Each of the two lamps on a diver's camera housing hangs under a handle bar by one post, on which it also swivels. We need 20 posts a year.

Datum: the lamp's axis, and the vertical swivel axis that crosses it. The lamp body is a PVC tube, 90 mm outside, under pressure; you may sink 2 mm into its top but not pierce it, from 30 mm ahead of the swivel to 22 mm behind. A washer under the bar rests on the post 90 mm above the lamp's axis. An M6 screw comes down through the bar and enters the post by 13 mm. It must turn with the post and never unscrew, and a spring pulls on it with 550 N.

The lamp weighs 1.5 kg in air. Its front, 106 mm ahead of the swivel, may be pushed up or down with 30 N. Salt water; bare hands touch it.

Solvent cement holds PVC to the tube without a hole, so the post is milled from 12 mm PVC sheet. It is a C, open to the rear.

The foot is 47 mm long and 10 thick, sunk 2 mm into the tube. Its length resists the tipping of the lamp. The leg is 14 mm wide, with its middle 19 mm ahead of the swivel. A 30 N push bends it with 30 · 87 = 2600 N mm, or about 7.5 MPa with its edges rounded.

The head is 15 mm thick, so that the screw's 13 mm are all in thread: 550 / (π · 6 · 13) = 2.2 MPa. At that hole only 6 mm of the width is left, and less at the rounded lower edges. With a section modulus of about 190 mm³ the push gives 30 · 106 / 190 = 17 MPa, the highest in the part. An M3 cross hole from the rear takes a set screw that locks the M6.

Inner corners have 6 mm radii against cracks, and exposed edges 3 mm for the hands.

The model, in FreeCAD:

```python
"""Post. Lies flat: X aft, Y up."""

import math

import FreeCAD as App
import Part
from FreeCAD import Vector

GRUB = 3
PIVOT = 6
POST_T, POST_FRONT, POST_LEG, POST_FOOT, POST_FOOT_T, POST_FOOT_END = 12, -26, 14, 43, 10, 21
POST_TOP, POST_HEAD_T, POST_HEAD_END, POST_INNER_R, POST_OUTER_R, POST_EDGE = 90, 15, 13, 6, 5, 3
POST_LOCK_Y = POST_TOP - POST_HEAD_T / 2
POST_OUTLINE = [(POST_FRONT, POST_FOOT), (POST_FOOT_END, POST_FOOT), (POST_FOOT_END, POST_FOOT + POST_FOOT_T, POST_OUTER_R),
                (POST_FRONT + POST_LEG, POST_FOOT + POST_FOOT_T, POST_INNER_R), (POST_FRONT + POST_LEG, POST_TOP - POST_HEAD_T, POST_INNER_R),
                (POST_HEAD_END, POST_TOP - POST_HEAD_T, POST_OUTER_R), (POST_HEAD_END, POST_TOP), (POST_FRONT, POST_TOP)]


def outline(points, z):
    """A face through points (u, v) or (u, v, corner radius)."""
    corners = [Vector(p[0], p[1], z) for p in points]
    bends = []
    for i, p in enumerate(points):
        corner = corners[i]
        if len(p) == 2:
            bends.append([corner])
            continue
        r = p[2]
        back = (corners[i - 1] - corner).normalize()
        ahead = (corners[(i + 1) % len(corners)] - corner).normalize()
        middle = corner + (back + ahead) * (r * (1 - math.sqrt(0.5)))
        bends.append([corner + back * r, middle, corner + ahead * r])
    edges = []
    for i, bend in enumerate(bends):
        edges.append(Part.LineSegment(bends[i - 1][-1], bend[0]).toShape())
        if len(bend) == 3:
            edges.append(Part.Arc(*bend).toShape())
    return Part.Face(Part.Wire(edges))


post = outline(POST_OUTLINE, -POST_T / 2).extrude(Vector(0, 0, POST_T))
sides = [e for e in post.Edges if abs(abs(e.CenterOfMass.z) - POST_T / 2) < 1e-4]
post = post.makeFillet(POST_EDGE, [e for e in sides if POST_FOOT + 1 < e.CenterOfMass.y < POST_TOP - 1])
post = post.cut(Part.makeCylinder(PIVOT / 2, POST_HEAD_T + 1, Vector(0, POST_TOP, 0), Vector(0, -1, 0)))
post = post.cut(Part.makeCylinder(GRUB / 2, POST_HEAD_END, Vector(0, POST_LOCK_Y, 0), Vector(1, 0, 0)))

result = post
Part.show(result)
```
